Underside of a tracked rover's body. It closes the frame, carries the electronics tray and holds the battery in a keel. Heights are over the ground; x is from the centreline, y from the suspension axis toward the tail.

- Frame: x ±250, y −320 to 260. Its lower edges are at 221.5, and between x ±136.5 at 157.5.
- M3 threads in the side plates at x ±246, y −295, −110, 70, 235; in three cross walls at x ±90, y −316, −164, 256.
- Tray on the raised sides: M4 screws from below at x ±154, y −135 and 125.
- Battery with its holders, 194 x 285 mm about y = 10, passes from below. Its 268 x 330 mm skid plate is held by M4 screws at x ±120, y 10 ±47 and ±141.
- The rover may ground on that plate with 441 N.
- Two a year.

The frame's stepped lower edge asks for a hat section. One sheet with four bends makes it, without seams for dust. I take 1.5 mm 5052, which bends well at an inside radius equal to its thickness. Laser cutting and bending need no tools of their own for two a year.

The outside is 500 mm wide, with a keel 276 mm wide and 64 mm deep. The keel's bottom has a 204 x 300 mm opening, so the battery and its holders pass with 5 mm or more on every side. A rim 36 mm wide is left at each side. The skid plate's screws stand in its middle.

1.5 mm is too thin for an M4 thread, so the eight holes there are 5.4 mm, for self-clinching nuts. When the rover grounds, the plate's edges lie close to the keel's upright walls, and these take the load, not the flat sheet.

CAD program (build123d, mm):

```python
"""Belly."""

from build123d import *

CLEAR = {2: 2.4, 2.5: 2.9, 3: 3.4, 4: 4.5, 5: 5.5, 6: 6.6}
BODY_HALF = 250
NOSE_Y, STEP_Y, TAIL_Y = -320, -168, 260
SILL_Z = 220
KEEL_Z = 156
KEEL_HALF = 138
WALL_T = 8
BELLY_T = 1.5
FRONT_WALL_Y, BULKHEAD_Y, REAR_WALL_Y = NOSE_Y + WALL_T / 2, STEP_Y + WALL_T / 2, TAIL_Y - WALL_T / 2
WALL_SCREW_Z = {FRONT_WALL_Y: (236, 272), BULKHEAD_Y: (236, 272, 326), REAR_WALL_Y: (236, 272, 326)}
BELLY_SIDE_Y = (-295, -110, 70, 235)
KEEL_SCREW_X = 90
BATTERY_Y = 10
BATTERY_BAY = (204, 300)
SKID_SCREW_X, SKID_SCREW_Y = 120, (-141, -47, 47, 141)  # from the battery's middle
CLINCH_HOLE_D = 5.4  # for self-clinching nuts M4
TRAY_Y = -5
TRAY_SCREW_X = 154
TRAY_SCREW_Y = 130
X, Y, Z = Vector(1, 0, 0), Vector(0, 1, 0), Vector(0, 0, 1)
DOWN = (Align.CENTER, Align.CENTER, Align.MAX)
SIDES = (1, -1)


def at(x=0.0, y=0.0, z=0.0, up=Z, along=None):
    """A place whose own z points `up`, and whose own x lies `along`."""
    return Location(Plane((x, y, z), x_dir=along or (Y if abs(up.X) > 0.9 else X), z_dir=up))


def square_of(w, z=0.0, up=Z, h=None):
    return [at(i * w / 2, j * (h or w) / 2, z, up) for i in SIDES for j in SIDES]


def drill(places, d, depth):
    with Locations(*places):
        Cylinder(d / 2, depth, align=DOWN, mode=Mode.SUBTRACT)


def bent_section(plane, corners, t, r):
    """The section of a bent sheet with square bends: one face runs through `corners`, the metal lies to its left."""
    face = [Vector(c) for c in corners]
    lefts = [Z.cross(b - a).normalized() * t for a, b in zip(face, face[1:])]
    back = [face[0] + lefts[0], *(p + a + b for p, a, b in zip(face[1:], lefts, lefts[1:])), face[-1] + lefts[-1]]
    outside = [a.cross(b).Z > 0 for a, b in zip(lefts, lefts[1:])]
    with BuildSketch(plane) as section:
        with BuildLine():
            FilletPolyline(*face, radius=[r + t * o for o in outside])
            FilletPolyline(*back, radius=[r + t * (not o) for o in outside])
            Line(face[0], back[0])
            Line(face[-1], back[-1])
        make_face()
    return section.sketch


def belly_screws():
    return [at(side * (BODY_HALF - WALL_T / 2), y, SILL_Z, -Z) for side in SIDES for y in BELLY_SIDE_Y] + [at(side * KEEL_SCREW_X, y, KEEL_Z, -Z) for side in SIDES for y in WALL_SCREW_Z]


def tray_screws(z, up=Z):
    return [Pos(0, TRAY_Y) * hole for hole in square_of(2 * TRAY_SCREW_X, z, up, 2 * TRAY_SCREW_Y)]


def skid_screws(z, up=Z):
    return [at(side * SKID_SCREW_X, y, z, up) for side in SIDES for y in SKID_SCREW_Y]


hat = [(-BODY_HALF, SILL_Z), (-KEEL_HALF, SILL_Z), (-KEEL_HALF, KEEL_Z), (KEEL_HALF, KEEL_Z), (KEEL_HALF, SILL_Z), (BODY_HALF, SILL_Z)]
with BuildPart() as belly:
    extrude(bent_section(Plane.XZ.offset(-TAIL_Y), hat, BELLY_T, BELLY_T), amount=TAIL_Y - NOSE_Y, dir=-Y)
    with BuildSketch(Plane.XY.offset(KEEL_Z)):
        with Locations((0, BATTERY_Y)):
            RectangleRounded(*BATTERY_BAY, 10)
    extrude(amount=BELLY_T, mode=Mode.SUBTRACT)
    drill(belly_screws(), CLEAR[3], BELLY_T)
    drill(tray_screws(SILL_Z, -Z), CLEAR[4], BELLY_T)
    drill([Pos(0, BATTERY_Y) * hole for hole in skid_screws(KEEL_Z, -Z)], CLINCH_HOLE_D, BELLY_T)

result = belly.part
```
